- Joins a ball screw's flanged nut to a machine carriage and stops the nut turning.
- Datum: screw axis at the flange seat; x across, y away from the carriage, z rearwards.
- Nut: barrel 28 g6, 32 to 47 mm long, needing an H7 fit; flange 48 mm across, 40 mm over flats at y = ±20. Six M5 screws on a 38 mm circle at 0, ±45, 180 and 180 ± 45 degrees from x, reaching 10 mm in.
- Carriage: flat face at y = -20; four M5 screws at x = ±20, z = 8 and 32, reaching 8 to 10 mm in.
- Thrust: 2,000 N along z, both ways.
- Seat square to barrel within 1 in 2,000.
- Room: 60 mm in x, 45 mm from the carriage, 45 mm in z. Mass: 160 g at most.
- Coolant mist and chips; handled bare-handed.
- 10,000 a year, at low cost.

Both screw patterns are given, so the work lies in fitting ten threads round a 28 mm bore at low mass. One constant section, 52 x 40 mm and 40 mm long, does it. At 10,000 a year that suits a hollow 6061-T6 extrusion, sawn, milled and anodised; steel would weigh about 390 g against 135 g.

The bore runs through, so the 47 mm barrel can stand out at the rear. Walls are 6 mm above and below it and 12 mm at the sides, where the base threads sit.

The 12 mm corner cuts lie 24.04 mm from the axis, just outside the flange's 24 mm radius. They also let a vee jaw grip the block without squeezing the thin top wall while face and bore are cut in one clamping.

Threads are 12 mm deep for 10 mm of screw, drilled to 15 mm. The lower flange threads pass 1.6 mm from the base threads, a web that the two screw patterns fix. Chamfers of 0.5 mm and 0.6 mm edge radii protect hands.

The model, in FreeCAD:

```python
"""Housing.

The origin is on the screw axis at the rear end and z points forwards, against the brief's z;
the flange seat is at z = LENGTH.
"""

from math import cos, radians, sin, tan
import FreeCAD as App
import Part
from FreeCAD import Vector

WIDTH = 52
HEIGHT = 40
LENGTH = 40
AXIS_HEIGHT = 20  # from the mounting face
CORNER_CUT = 12
EDGE_RADIUS = 0.6  # long edges
CHAMFER = 0.5  # outline and bore; the same at the rear end
BORE = 28  # H7; runs right through to a plain rear end
BOLT_CIRCLE = 38
BOLT_STEP = 45  # degrees between the three holes of a side
BASE_ACROSS = 40
BASE_ALONG = 24
THREAD = 5
PITCH = 0.8
COUNTERSINK = THREAD + 2 * CHAMFER
THREAD_DEPTH = 12  # to the tap's tip, which leaves full thread for 10 mm of screw
DRILL_DEPTH = 15  # to the end of the full diameter
DRILL_ANGLE = 140
TAP_DRILL = THREAD - PITCH
DRILL_POINT = TAP_DRILL / 2 / tan(radians(DRILL_ANGLE / 2))
FLANGE_ANGLES = [radians(side + step) for side in (0, 180) for step in (-BOLT_STEP, 0, BOLT_STEP)]
FLANGE_HOLES = [(BOLT_CIRCLE / 2 * cos(a), BOLT_CIRCLE / 2 * sin(a)) for a in FLANGE_ANGLES]
MOUNTING_FACE = App.Placement(Vector(0, -AXIS_HEIGHT, LENGTH / 2), App.Rotation(Vector(1, 0, 0), 90))


def outline():
    """The six-sided section, about the bore's axis."""
    x = WIDTH / 2
    bottom = -AXIS_HEIGHT
    top = HEIGHT - AXIS_HEIGHT
    points = [
        Vector(-x, bottom, 0),
        Vector(x, bottom, 0),
        Vector(x, top - CORNER_CUT, 0),
        Vector(x - CORNER_CUT, top, 0),
        Vector(-x + CORNER_CUT, top, 0),
        Vector(-x, top - CORNER_CUT, 0),
    ]
    return Part.Face(Part.makePolygon(points + points[:1]))


def tapped_hole(placement):
    """A countersunk blind thread, down along -z of the placement."""
    down = Vector(0, 0, -1)
    countersink = Part.makeCone(COUNTERSINK / 2, THREAD / 2, CHAMFER, Vector(0, 0, 0), down)
    thread = Part.makeCylinder(THREAD / 2, THREAD_DEPTH, Vector(0, 0, 0), down)
    drill = Part.makeCylinder(TAP_DRILL / 2, DRILL_DEPTH, Vector(0, 0, 0), down)
    point = Part.makeCone(TAP_DRILL / 2, 0, DRILL_POINT, Vector(0, 0, -DRILL_DEPTH), down)
    hole = countersink.multiFuse([thread, drill, point]).removeSplitter()
    return hole.transformed(placement.toMatrix())


housing = outline().extrude(Vector(0, 0, LENGTH))
long_edges = [e for e in housing.Edges if e.BoundBox.ZLength > 1]
housing = housing.makeFillet(EDGE_RADIUS, long_edges)
housing = housing.cut(Part.makeCylinder(BORE / 2, LENGTH))
end_edges = [e for e in housing.Edges if e.BoundBox.ZLength < 1]
housing = housing.makeChamfer(CHAMFER, end_edges)

holes = [tapped_hole(App.Placement(Vector(x, y, LENGTH), App.Rotation())) for x, y in FLANGE_HOLES]
for x in (-BASE_ACROSS / 2, BASE_ACROSS / 2):
    for y in (-BASE_ALONG / 2, BASE_ALONG / 2):
        holes.append(tapped_hole(MOUNTING_FACE * App.Placement(Vector(x, y, 0), App.Rotation())))

result = housing.cut(holes)
Part.show(result)
```
